The handwheel shaft of a gas volume adjuster needs a bearing carrier on the front of an instrument panel, 200 a year. The panel is 3.04 mm thick with a 50.5 mm hole; behind it a barrel of 50 mm bore must be centred by the carrier and has three M4 threads on a 63 mm circle, and the 12 mm shaft runs in two bushes, 18 mm outside and 9 mm long under a 3 mm flange, which take its thrust: 590 N forward at 3 bar on the 50 mm plunger. The wheel's 25 mm balls run 72 mm from the axis and 51.5 mm ahead of the front bush's flange, where a hand may push sideways with 50 N, and they must leave finger room in front of a 34 mm valve knob that is 111 mm from the axis and reaches 59 mm from the panel.

Finger room decides the length. With only a flange on the panel, the balls would run level with the valve knob and pass 10 mm from it. A boss reaching 71 mm from the panel puts them 54 mm in front of it.

The length also spreads the bushes to 68 mm between centres. A 50 N push at a ball then loads the front bush with 50 x 127/68 = 93 N.

It is turned from 6061 and anodised; stresses are low, and aluminium keeps the overhang light. One 18 mm bore runs right through and is reamed in one pass, so both bushes line up. The 49.94 mm spigot is cut with it. At 6 mm long it passes the panel and enters the barrel by 3 mm, which brings shaft and barrel on to one axis.

The flange is 75 mm across and 5 mm thick, with three 4.5 mm holes. The screws share the thrust at about 197 N each. The boss is 52 mm in diameter, which clears 8 mm screw heads by 1.5 mm.

The part in build123d (millimetres):

```python
"""Nose."""

from math import cos, radians, sin
from build123d import *

BREAK = 0.5  # edge chamfer
CLEAR = {3: 3.4, 4: 4.5, 5: 5.5, 16: 16.5, 20: 20.5}  # clearance holes
ADJUSTER_PCD = 63
ADJUSTER_D = 75
BARREL_BORE = 50
NOSE_FLANGE, NOSE_BACK, NOSE_FRONT = 5, -6, 71
NOSE_BORE = 18


def circle_of(pcd, count, first):
    return [(pcd / 2 * cos(radians(a)), pcd / 2 * sin(radians(a))) for a in range(first, first + 360, 360 // count)]


def turned(z, *steps, on=Plane.XY, mode=Mode.ADD):
    """Revolves, from z on, cylinders (diameter, to z) and cones (diameter, diameter, to z)."""
    points = [(0, z)]
    for *d, to in steps:
        points += [(d[0] / 2, z), (d[-1] / 2, to)]
        z = to
    with BuildSketch(Plane(on.origin, on.x_dir, -on.y_dir)) as section:
        Polygon(*dict.fromkeys(points + [(0, z)]), align=None)
    revolve(section.sketch, Axis(on.origin, on.z_dir), mode=mode)


def bored(z, *steps, on=Plane.XY):
    turned(z, *steps, on=on, mode=Mode.SUBTRACT)


def rims(piece, *places):
    """The round edges about the z axis at each (diameter, z)."""
    return [e for e in piece.edges().filter_by(GeomType.CIRCLE)
            if any(abs(2 * e.radius - d) < 0.001 and (e.arc_center - (0, 0, z)).length < 0.001 for d, z in places)]


NOSE_SCREWS = circle_of(ADJUSTER_PCD, 3, 30)

spigot, boss = (BARREL_BORE - 0.06, 0), (52, NOSE_FRONT)
with BuildPart() as nose:
    turned(NOSE_BACK, spigot, (ADJUSTER_D, NOSE_FLANGE), boss)
    bored(NOSE_BACK, (NOSE_BORE, NOSE_FRONT))
    chamfer(rims(nose, (spigot[0], NOSE_BACK), (ADJUSTER_D, NOSE_FLANGE), boss), BREAK)
    with Locations(NOSE_SCREWS):
        Hole(CLEAR[4] / 2)

result = nose.part
```
